A crank's polypropylene knob has an opening in its crown, and this part closes it for good. Depths are from the top of the crown.
- Seat: 23 mm across, 1.5 mm deep. The part must finish flush.
- Below the seat the opening is 19.8 mm across, narrowing to 19.7 mm at 5.5 mm.
- Three spring fingers, 16.5 mm across together, end at 6.7 mm and must stay free to flex.
- The crank rod's head, 13.5 mm across and 3 mm high, turns on the same axis. Its top comes up to 3 mm depth.
- When someone leans on the knob, the rod's head pushes this part outward; allow 100 N.
- No water in, no loose fasteners, and 50,000 a year outdoors.

The lid is polypropylene like the knob, so the two can be welded ultrasonically with no glue or screw. A 22.9 mm disc, 1.5 mm thick, fills the seat. Under it is a 4 mm plug. Its first 1.5 mm is 20.4 mm across, some 0.6 mm larger than the opening, and the rest is stepped down to 19.5 mm. The overlap melts as the plug is driven in and makes a shear joint all round, with about 95 mm² to hold 100 N, or 1.1 MPa.

A shear joint of this size wants about 0.3 mm of overlap a side, and the plug has it. A 20 mm plug would have only 0.1 mm, which moulding scatter can use up, leaving a leak or a loose lid. Its end would also be 0.1 mm wider than the opening's mouth, so nothing would centre it; the 19.5 mm step enters with 0.1 mm a side to spare.

The overlap displaces about 29 mm³ of melt, which could hold the disc proud of the crown if it were caught beneath. A groove in the disc's underside, from the plug out to 21.9 mm and 0.7 mm deep, has room for 35 mm³. Melt that runs down instead finds a gap of 0.1 mm round the stepped part, with room for 19 mm³. An overlap 3.5 mm long would displace 67 mm³, more than both can hold, and the rest could reach the fingers.

The plug ends at 5.5 mm, 1.2 mm short of the fingers. A socket 13.7 mm wide gives the rod's head 0.1 mm a side to turn in, and its roof at 3 mm depth stops the rod. It is moulded in a two-plate tool and gated on the plug's end, where the mark is hidden.

CAD program (FreeCAD, mm):

```python
"""Knob lid. Flush with the crown. Its plug is a shear joint, which melts as it is driven in. The rod's head turns in its socket."""

import math

import FreeCAD as App
import Part
from FreeCAD import Vector

ROD_HEAD_D, ROD_HEAD_H = 13.5, 3  # the knob snaps over it
KNOB_WALL = 3
KNOB_PLAY = 0.2
LID_D, LID_SEAT, LID_PLUG_D, LID_PLUG_L = 23, 1.5, 20, 4  # the lid closes the crown that the fingers are moulded through
JOINT_D, JOINT_L = LID_PLUG_D + 0.4, 1.5  # it overlaps the opening by 0.3 a side; the knob's opening follows LID_PLUG_D
LEAD_D = LID_PLUG_D - 0.5  # the rest of the plug centres it in the opening
MELT_D, MELT_DEPTH = 21.9, 0.7  # a groove under the disc takes up the melt, so that the lid seats flush
DRAFT = 1

DOWN = Vector(0, 0, -1)


def drafted_plug(diameter, length, z):
    r = diameter / 2
    return Part.makeCone(r, r - length * math.tan(math.radians(DRAFT)), length, Vector(0, 0, z), DOWN)


socket = Part.makeCylinder((ROD_HEAD_D + KNOB_PLAY) / 2, ROD_HEAD_H, Vector(0, 0, -KNOB_WALL), DOWN)

melt_groove = Part.makeCylinder(MELT_D / 2, MELT_DEPTH, Vector(0, 0, -LID_SEAT)).cut(
    Part.makeCylinder(JOINT_D / 2, MELT_DEPTH, Vector(0, 0, -LID_SEAT))
)

disc = Part.makeCylinder(LID_D / 2 - 0.05, LID_SEAT, Vector(0, 0, 0), DOWN)
joint = drafted_plug(JOINT_D, JOINT_L, -LID_SEAT)
lead = drafted_plug(LEAD_D, LID_PLUG_L - JOINT_L, -LID_SEAT - JOINT_L)

result = disc.fuse(joint).fuse(lead).cut(socket).cut(melt_groove).removeSplitter()
Part.show(result)
```
